During assembly a crane lowers our 770 kg alternator onto the skid, hanging from two points on a spreader beam. This part is the rear point.

It mounts on a flat, upright pad on the rear bracket that faces backward. The pad has one M16 thread, 201 mm above the shaft axis, and is about 34 mm wide. The sling hook needs a 38 mm eye, straight above that thread and 270 mm above the axis. The pull is vertical.

The terminal box's lid overhangs from the front; its edge is 31 mm ahead of the pad's face, so the lug and the hook must stay behind it. Above and behind there is free room.

The other point is nearer to the centre of mass, so this one takes at most 40% of the weight. Allow for twice that when the crane jerks: 6.0 kN. The lug stays on the machine, in plant-room air. Quantity: 300 a year.

Hook and thread lie in one vertical line, so a flat plate with two holes does the job. It is laser-cut from 10 mm S235, tumbled to take off the sharp edges, and painted.

Because the eye is straight above the bolt, a vertical pull has no lever that could turn the lug on its single screw. The outline runs from an 18 mm radius round the bolt, close to the pad's width, to a 35 mm radius round the eye.

The narrowest section is beside the 17.5 mm bolt hole, where at least 18.5 x 10 mm remains. The pull alone gives 6,000 / 185 = 32 MPa there. It runs through the middle of the plate, 5 mm off the pad's face, and so bends the plate too: with a section modulus of 18.5 x 10² / 6 = 308 mm³, that adds at most 6,000 x 5 / 308 = 97 MPa. Together they make 130 MPa, and S235 yields at 235 MPa, so the plate holds. Above the 38 mm eye 16 mm of plate is left.

The plate lies on the rear of the pad, so its whole thickness is on the side away from the terminal box and the hook keeps the 31 mm in front of it.

CAD program (build123d, mm):

```python
"""Lifting lug."""

import math
from functools import cache
from build123d import *

CLEAR = {3: 3.4, 4: 4.5, 5: 5.5, 6: 6.6, 8: 9, 10: 11, 12: 13.5, 16: 17.5}
ADD = Mode.ADD
CUT = Mode.SUBTRACT
X = Vector(1, 0, 0)


def polar(r, angle):
    return r * math.cos(math.radians(angle)), r * math.sin(math.radians(angle))


def outline(corners):
    """A polygon; a third number rounds that corner."""
    with BuildSketch() as sketch:
        Polygon(*[c[:2] for c in corners], align=None)
        for u, v, r in (c for c in corners if len(c) > 2):
            fillet(sketch.vertices().sort_by_distance((u, v, 0))[0], r)
    return sketch.sketch


def wrapped(circles):
    """The outline that a band takes round circles (u, v, r), listed counter-clockwise; one with a negative radius presses on its back."""
    following = circles[1:] + circles[:1]
    leave = [math.degrees(math.atan2(b[1] - a[1], b[0] - a[0]) - math.acos((a[2] - b[2]) / math.dist(a[:2], b[:2]))) for a, b in zip(circles, following)]

    def on(c, angle):
        return Vector(*c[:2]) + Vector(*polar(c[2], angle))

    with BuildSketch() as sketch:
        with BuildLine():
            for c, after, a, b in zip(circles, following, leave[-1:] + leave, leave):
                ThreePointArc(on(c, a), on(c, a + ((b - a) % 360 - 360 * (c[2] < 0)) / 2), on(c, b))
                Line(on(c, b), on(after, b))
        make_face()
    return sketch.sketch


def shaped(section):
    return outline(section) if isinstance(section, list) else section


def along_x(section, x0, x1, mode=ADD):
    """Extrudes a section drawn in (y, z)."""
    extrude(Plane.YZ.offset(x0) * shaped(section), x1 - x0, dir=X, mode=mode)


def bosses(d, places, way, length, mode=ADD):
    add([Solid.make_cylinder(d / 2, length, Plane(p, z_dir=way)) for p in places], mode=mode)


def holes(d, places, way, depth):
    bosses(d, places, way, depth, CUT)


LUG_BOLT_Z = 201
LIFT_LUG_T = 10
LIFT_EYE = (70, 38)
LIFT_EYE_Z = 270


@cache
def make_lifting_lug():
    """Bolted to the rear bracket; from the alternator's axis."""
    with BuildPart() as part:
        along_x(wrapped([(0, LUG_BOLT_Z, 18), (0, LIFT_EYE_Z, LIFT_EYE[0] / 2)]), 0, LIFT_LUG_T)
        holes(LIFT_EYE[1], [(0, 0, LIFT_EYE_Z)], X, LIFT_LUG_T)
        holes(CLEAR[16], [(0, 0, LUG_BOLT_Z)], X, LIFT_LUG_T)
    return part.part


result = make_lifting_lug()
```
